An 18 kg battery lies on a flat metal bed in a mobile robot, and a clamp at each end must hold it down and endwise against jolts up to its own weight, 180 N, yet come away quickly for a battery change. Taking x outward from the battery's end face and z up from the bed, the battery's foot has a 45° bevel from (10, 2) to (0, 12), 160 mm wide; a foam strip 10 mm wide and 150 mm long, pressed to 2.8 mm, goes between bevel and clamp. The bed has M5 threads at x = 29, 72 mm to either side of the middle, and is flat as far as x = 54; a handle overhangs from z = 90. The yearly need is 400.

The bevel lets one piece hold in both directions: a lip at 45° wedges the battery down and inward as its foot is screwed to the bed.

I fold it from 3 mm S235, laser-cut, tumbled and zinc-plated. The bend lies at x = 16, which leaves the foam its 2.8 mm. The lip runs 14 mm in and 14 mm up, so it backs the foam's whole width and ends 2 mm short of the battery's wall. At 170 mm wide it covers the 160 mm bevel and leaves 13 mm of metal beside each screw's centre.

A 180 N endwise jolt presses on the lip with 180 × 1.41 = 255 N, about 13 mm from the bend. That is 3.3 N m on a section of 255 mm³, or 13 MPa. The jolt also lifts the lip with 180 N, and the screws hold the foot 13 mm beyond the bend: there it is 5.6 N m on the 239 mm³ that the holes leave, or 24 MPa, a tenth of the steel's yield strength, so stiffness and handling set the thickness. The 24 mm foot has two 5.5 mm holes; with both screws out, the clamp pulls straight off.

The part in build123d (millimetres):

```python
"""Battery clamp. Origin under its bend; x points away from the battery."""

from build123d import *

ENDS = (-1, 1)  # the two sides of the clamp's middle, along y
CLEAR = {3: 3.4, 4: 4.5, 5: 5.5, 6: 6.6, 8: 9}  # ISO 273 clearance holes
CLAMP, CLAMP_LIP, CLAMP_SCREW, CLAMP_PITCH = (24, 170, 3), 14, 13, 144


def outline(points, plane=Plane.XY):
    """A polygon; a point's third number is the radius of its corner."""
    with BuildSketch() as shape:
        with BuildLine():
            Polyline(*[p[:2] for p in points], close=True)
        make_face()
        for x, y, r in (p for p in points if len(p) > 2):
            fillet(shape.vertices().sort_by_distance((x, y, 0))[0], r)
    return plane * shape.sketch


def folded(points, t, plane):
    """Section of a sheet folded along a line of points, inside radius t; the metal lies to the line's left."""
    ways = [(Vector(b) - Vector(a)).normalized() for a, b in zip(points, points[1:])]
    lefts = [Vector(-w.Y, w.X) * t for w in ways]
    near, far = [points[0]], [tuple(Vector(points[0]) + lefts[0])[:2]]
    for k, p in enumerate(points[1:-1]):
        left = ways[k].cross(ways[k + 1]).Z > 0
        near.append((*p, 2 * t if left else t))
        far.append((*tuple(Vector(p) + (lefts[k] + lefts[k + 1]) / (1 + ways[k].dot(ways[k + 1])))[:2], t if left else 2 * t))
    return outline([*near, points[-1], tuple(Vector(points[-1]) + lefts[-1])[:2], *far[::-1]], plane)


def holes(d, spots, plane=Plane.XY):
    with BuildSketch(plane) as shape:
        with Locations(*spots):
            Circle(d / 2)
    return shape.sketch


CLAMP_HOLES = [(CLAMP_SCREW, e * CLAMP_PITCH / 2) for e in ENDS]

foot, width, t = CLAMP
with BuildPart() as clamp:
    extrude(folded([(-CLAMP_LIP, CLAMP_LIP), (0, 0), (foot, 0)], t, Plane.XZ), amount=width / 2, both=True)
    extrude(holes(CLEAR[5], CLAMP_HOLES), amount=t, mode=Mode.SUBTRACT)

result = clamp.part
```
